- Needed: 300 a year, for the bent neck of a robot's welding torch.
- It stiffens the neck's copper conductor, which is softened when its root is brazed.
- Datum: the floor of the socket in the brass root collar, on the neck's axis. The socket is Ø14.1 and 6 mm deep.
- The neck's centre line runs straight to a corner 131 mm from the datum, turns 33° there, and ends 75 mm past the corner.
- Conductor: a copper tube, Ø11 outside, delivered straight. It runs inside along the whole line and ends flush.
- An insulating sleeve with a 14 mm bore goes over the outside, from the collar to the end.
- 1.2 mm welding wire is pushed through the neck, so the turn should be gentle.
- Load: 100 N in any direction at the end of the contact tip, 154 mm past the corner, with no lasting bend.

The load decides the material. From the collar's mouth to the end of the contact tip is √(254² + 84²) = 268 mm, so 100 N gives 26.8 N m at the root. The conductor alone could not take that once it is soft.

I use precision tube of S355, 14 mm outside with a 1.4 mm wall. That wall isn't a stock size, so 14 × 1.5 tube is cut to length and its 11 mm bore reamed to 11.2 while it is straight. Its section modulus is 159 mm³, so the stress is 168 MPa against a yield of 355. The steel also keeps that strength when it is brazed into the collar.

The 11.2 mm bore leaves 0.2 mm over the conductor. That is enough to slide the two together while both are straight. They are then bent as one, so the copper supports the steel from inside and both follow the same line.

The bend has a radius of 80 mm on the centre line, almost six times the tube's diameter, which keeps the wire's path easy. It leaves about 51 mm straight at the tip end.

CAD program (CadQuery, mm):

```python
"""Neck jacket. Bears the neck's load: it keeps its strength in brazing, and stays straight up to 200 N at the tip.
The datum, the floor of the collar's socket, lies at z = 246; z points toward the tip"""

import math
import cadquery as cq

NECK_TUBE = dict(corner=377, radius=80, angle=33, leg=75)
NECK_JACKET = dict(d=14, wall=1.4, start=246)


def along_neck(d, bore, start):
    """Makes a tube that follows the neck from z = start to its end."""
    n = NECK_TUBE
    angle = math.radians(n["angle"])
    lead = n["radius"] * math.tan(angle / 2)
    corner, leg = n["corner"], n["leg"]
    way_y, way_z = -math.sin(angle), math.cos(angle)
    path = (
        cq.Workplane("YZ")
        .moveTo(0, start)
        .lineTo(0, corner - lead)
        .tangentArcPoint((way_y * lead, corner + way_z * lead), relative=False)
        .lineTo(way_y * leg, corner + way_z * leg)
        .wire()
    )
    return cq.Workplane("XY", origin=(0, 0, start)).circle(d / 2).circle(bore / 2).sweep(path)


j = NECK_JACKET
jacket = along_neck(j["d"], j["d"] - 2 * j["wall"], j["start"])

result = jacket
```
